An air drilling of 2.5 mm opens in the rear face of an aluminium cylinder housing. This piece, together with a 2 mm stainless ball driven into it from outside, closes it for good.

- Seat, from the rear face: 5 mm H7 for 2.1 mm, then 4.8 mm to a depth of 2.6 mm.
- The rear face bolts to a flat plate, so nothing may stand proud.
- Air at up to 10 bar pushes outward.
- -20 to 80 °C.
- The ball must not come out.
- 8,000 a year.

At 10 bar the air pushes with only 20 N on a 5 mm plug; the difficulty is the shallow seat. I turn a cup from 6061-T6, which expands like the housing and so keeps its grip hot and cold.

It is 5.03 mm across for a heavy press fit and 2.5 mm long, which leaves it 0.1 mm below the face. A 4.6 mm nose clears the drilled end of the seat. The hole is 1.8 mm, so the 2 mm ball spreads the wall into the seat as it goes home. The 0.5 mm floor keeps the air away from the ball altogether. The rim is then staked to a 1.7 mm eye, which holds the ball in.

The part in build123d (millimetres):

```python
"""Plug sleeve. With staked False: the cup as turned, before the ball is driven in.

z = 0 is the cup's open face, 0.1 mm inside the housing's rear face; z points into the housing.
"""

from build123d import *

MOUTH_BREAK = 0.1
PLUG_D = 5
PLUG_SUNK = 0.1
PLUG_EYE_D = 1.7
BALL_D = 2
PLUG_BORE_D = 1.8  # as drilled
PLUG_SEAT_DEPTH, PLUG_REAM_DEPTH = 2.6, 2.1  # H7
PLUG_NOSE_D = 4.6
PLUG_L = PLUG_SEAT_DEPTH - PLUG_SUNK
PLUG_TIGHT = 0.03  # as turned; the ball adds 0.07 at its equator
CHAMFER = 0.3  # lead-in of fitted pieces
BREAK = 0.2  # height of the step from bore to eye, which the ball's hollow swallows
staked = True

outer, nose, bore, eye, ball = (PLUG_D + PLUG_TIGHT) / 2, PLUG_NOSE_D / 2, PLUG_BORE_D / 2, PLUG_EYE_D / 2, BALL_D / 2
grip, mouth = PLUG_REAM_DEPTH - PLUG_SUNK, eye if staked else bore
with BuildPart() as sleeve:
    with BuildSketch(Plane.XZ):
        with BuildLine():
            Polyline((mouth, MOUTH_BREAK), (mouth + MOUTH_BREAK, 0), (outer, 0), (outer, grip - CHAMFER), (nose, grip), (nose, PLUG_L),
                     (0, PLUG_L), (0, BALL_D), (bore, BALL_D), (bore, ball), (mouth, ball - BREAK), close=True)
        make_face()
    revolve(axis=Axis.Z)
    if staked:
        with Locations((0, 0, ball)):
            Sphere(ball, mode=Mode.SUBTRACT)

result = sleeve.part
```
